- Carries the coil of a small electromagnet and the two pins where its leads are soldered.
- Datum: floor of the magnet's ring-shaped coil room, z toward its mouth.
- Coil room: 12.8 inside, 18.6 outside, 17.3 deep, in iron.
- A pocket at 0° widens it from z 14.8 up: 4.0 wide, reaching 11.7 from the axis.
- Winding: 1,500 turns of 0.11 mm wire, 18 across at most; its ends are twisted to about 0.2 mm.
- Pins: 0.6 round, at 10.8 from the axis and 0.85 to each side of 0°.
- Resin is poured over everything to z 17.1.
- The coil reaches about 103 °C.
- Every millimetre of winding room counts toward the pull. One per brake, 10,000 a year.

Winding room is scarce, so the walls are only 0.6 mm. PA6 fills such walls well in an injection mould; at 103 °C it should be a heat-stabilised grade.

The spool is 15.5 mm long and 18.4 across. Its bore is 12.9 mm at the narrow end and opens by half a degree a side for the core. This leaves about 25.8 mm² for the wire. 1,500 turns hold 14.3 mm² of copper, a fill of 55%, which is reasonable for wire this fine.

The terminal block grows from the upper flange, 3.8 mm wide and 1.4 thick, with 0.1 mm of play in its pocket. Its top is at z 16.3, so the resin buries it by 0.8 mm. The pins stand in sockets 1 mm deep. A 0.7 mm slot on each side of the block lets a wire end rise through the flange without crossing its edge. Two slides form the winding room and the slots.

The part in CadQuery (millimetres):

```python
"""Brake bobbin. A spool, with the terminal block and two wire slots on its upper flange."""

from math import radians, tan
import cadquery as cq

DRAFT = 0.5  # of the bore, degrees a side
CORE_DRAFT = 2
PIN_HOLE_D = 0.68
BOBBIN_BORE, BOBBIN_D, BOBBIN_L, BOBBIN_WALL, BOBBIN_R = 12.9, 18.4, 15.5, 0.6, 0.3
WINDING_D = 18
BLOCK_W = 3.8
BLOCK_OUT = 11.6
BLOCK_T = 1.4
BLOCK_R = 1
BLOCK_PIN_DEPTH = 1
WIRE_SLOT_W = 0.7
LEAD_WEB = 0.5
BRAKE_LEAD_D = 1.2
BRAKE_LEAD_OUT = 10.8


def slope(angle):
    return tan(radians(angle))


FLANGE_UNDER = BOBBIN_L - BOBBIN_WALL
BLOCK_TOP = FLANGE_UNDER + BLOCK_T
BRAKE_PINS = [(BRAKE_LEAD_OUT, side * (BRAKE_LEAD_D + LEAD_WEB) / 2) for side in (-1, 1)]
BRAKE_PIN_FOOT, WIRE_SLOT_ASIDE = BLOCK_TOP - BLOCK_PIN_DEPTH, (BLOCK_W + WIRE_SLOT_W) / 2
BLOCK_IN = WINDING_D / 2 - 0.6

BOBBIN_TUBE_R = BOBBIN_BORE / 2 + BOBBIN_L * slope(DRAFT) + BOBBIN_WALL
BOBBIN_ROOT = BOBBIN_WALL + (BOBBIN_D / 2 - BOBBIN_TUBE_R) * slope(CORE_DRAFT)
WINDING_ROOM = [(BOBBIN_D / 2, BOBBIN_WALL), (BOBBIN_TUBE_R, BOBBIN_ROOT), (BOBBIN_TUBE_R, BOBBIN_L - BOBBIN_ROOT), (BOBBIN_D / 2, FLANGE_UNDER)]
BOBBIN_HOLE = [(BOBBIN_BORE / 2 + BOBBIN_L * slope(DRAFT), 0), (BOBBIN_BORE / 2, BOBBIN_L)]

spool = (
    cq.Workplane("XZ")
    .polyline([BOBBIN_HOLE[0], (BOBBIN_D / 2, 0), *WINDING_ROOM, (BOBBIN_D / 2, BOBBIN_L), BOBBIN_HOLE[1]])
    .close()
    .revolve(360, (0, 0), (0, 1))
    .edges("%CIRCLE")
    .edges(cq.selectors.RadiusNthSelector(2))  # the roots of the winding room
    .fillet(BOBBIN_R)
)

block = (
    cq.Workplane("XY", origin=(BLOCK_IN, 0, FLANGE_UNDER))
    .box(BLOCK_OUT - BLOCK_IN, BLOCK_W, BLOCK_T, centered=(False, True, False))
    .edges("|Z and >X")
    .fillet(BLOCK_R)
)

wire_slots = (
    cq.Workplane("XY", origin=(0, 0, BOBBIN_L))
    .pushPoints([(BOBBIN_TUBE_R, side * WIRE_SLOT_ASIDE) for side in (-1, 1)])
    .box(BOBBIN_D, WIRE_SLOT_W, 2 * BLOCK_T, centered=(False, True, True))
)

block_pin_holes = (
    cq.Workplane("XY", origin=(0, 0, BRAKE_PIN_FOOT))
    .pushPoints(BRAKE_PINS)
    .circle(PIN_HOLE_D / 2)
    .extrude(BLOCK_PIN_DEPTH)
)

result = spool.union(block).cut(wire_slots).cut(block_pin_holes)
```
